Please design a lifting propeller that turns anticlockwise seen from above. Two go on each small quadcopter, 400,000 a year, and owners push on replacements by hand.

It sits on a plain motor shaft 0.8 mm in diameter that stands 5.8 mm above the top face of the motor can, our datum. The motor housing rises 0.9 mm above that face. Bodywork under the outermost part of the sweep rises up to 2.8 mm above it. Nothing may stand higher than 8.9 mm. A bumper rings the outer side at 30 mm radius, and the next shaft is 60 mm away.

In hover it must lift 0.085 N at about 19,000 rpm on 0.4 mN·m. At full throttle it turns 25,000 rpm on 0.7 mN·m and should give about 0.15 N. It will touch walls and floors now and then.

Blades that strike walls should bend, not shatter, so the propeller is polypropylene, injection moulded in a plain two-plate mould.

It has two blades and is 45.2 mm across, which leaves 7.4 mm to the bumper. The blade angle falls from 26° at the hub to 10° at the tip, because the tip moves faster. The section is cambered, with a round nose and a fine tail, and about 0.9 to 1.1 mm thick over most of the span. At 25,000 rpm a blade of roughly 0.09 g pulls about 7.5 N, only 2 MPa at its root.

The hub takes 3.8 mm of shaft. Its bore is 0.84 mm, with three flats set for 0.75 mm, so only the flats have to stretch when it is pushed on. The shaft's end stops on a seat, which fixes the height; a 0.55 mm hole above the seat lets the air out. The hub ends 8.4 mm above the can.

CAD program (build123d, mm):

```python
"""Propeller CCW. z = 0 lies 5.4 mm above the top face of the motor can; CAN_Z and PROP_Z are heights above the ground that the quadcopter stands on."""

import math
from build123d import *

LEAD_IN = 0.3
CAN_L = 15
CAN_Z = 6.1
SHAFT_OUT = 5.8
BLADE = [(1.1, 1.6, -1.7, 26, 1.1), (3.5, 2.1, -2.7, 25, 1.05), (7, 2.6, -3.6, 22, 1), (10.5, 3.1, -4.1, 19, 0.95), (14, 3.4, -4.2, 16, 0.95), (17, 3.3, -3.9, 14, 0.9),
         (19.3, 2.9, -3.3, 12, 0.9), (21, 2.2, -2.4, 11, 0.9), (22, 1.5, -1.6, 10, 0.85), (22.6, 0.6, -0.6, 10, 0.7)]    # thick enough to fill
BLADE_CAMBER = 0.025
AEROFOIL = [(0, 0.25), (0.06, 0.75), (0.3, 1), (0.6, 0.98), (0.82, 0.75), (1, 0.22)]    # (share of the chord, share of the thickness): a round nose and a fine tail
PROP_Z, HUB_D, HUB_UP, HUB_DOWN, NECK_D, NECK_L, VENT_D = 26.5, 4.4, 3, 1.5, 2.4, 1.9, 0.55
PROP_BORE, PROP_GRIP = 0.84, 0.75    # three flats in the bore grip the 0.8 shaft


def slab(profile, half, plane=Plane.XZ):
    """A profile drawn out to both sides of its plane."""
    with BuildPart() as part:
        with BuildSketch(plane):
            Polygon(*profile, align=None)
        extrude(amount=half, both=True)
    return part.part


def camber_line(row, c):
    """Height of the blade's middle surface at c along the chord."""
    return math.tan(math.radians(row[3])) * c - BLADE_CAMBER * c ** 2


def blade():
    sections, stations = [], [math.sqrt(along) for along, _ in AEROFOIL]
    for row in BLADE:
        r, lead, trail, _, thick = row
        chord = [(lead + (trail - lead) * along, thick * share) for along, share in AEROFOIL]
        upper, lower = ([Vector(r, c, camber_line(row, c) + side * t / 2) for c, t in chord] for side in (1, -1))
        sections.append(Wire([Edge.make_spline(upper, parameters=stations), Edge.make_line(upper[-1], lower[-1]), Edge.make_spline(lower, parameters=stations), Edge.make_line(lower[0], upper[0])]))
    return Solid.make_loft(sections)


with BuildPart() as propeller:
    with BuildSketch(Plane.XZ) as hub:
        bore, low, seat = PROP_BORE / 2, -HUB_DOWN - NECK_L, CAN_Z + CAN_L + SHAFT_OUT - PROP_Z    # the shaft's end stops on the seat
        Polygon((VENT_D / 2, seat), (bore, seat - 0.15), (bore, low + LEAD_IN), (bore + 0.2, low), (NECK_D / 2 - 0.05, low), (NECK_D / 2, -HUB_DOWN), (HUB_D / 2 - 0.03, -HUB_DOWN), (HUB_D / 2, 0),
                (HUB_D / 2 - 0.05, HUB_UP), (VENT_D / 2, HUB_UP), align=None)
        fillet(hub.vertices().group_by(Axis.Y)[-1].sort_by(Axis.X)[-1], 1.4)
    revolve(axis=Axis.Z)
    with PolarLocations(0, 3):
        add(slab([(PROP_GRIP / 2, seat), (PROP_GRIP / 2, seat - 3), (bore + 0.05, low + LEAD_IN), (bore + 0.05, seat)], 0.3))
    with PolarLocations(0, 2):
        add(blade())

result = propeller.part
```
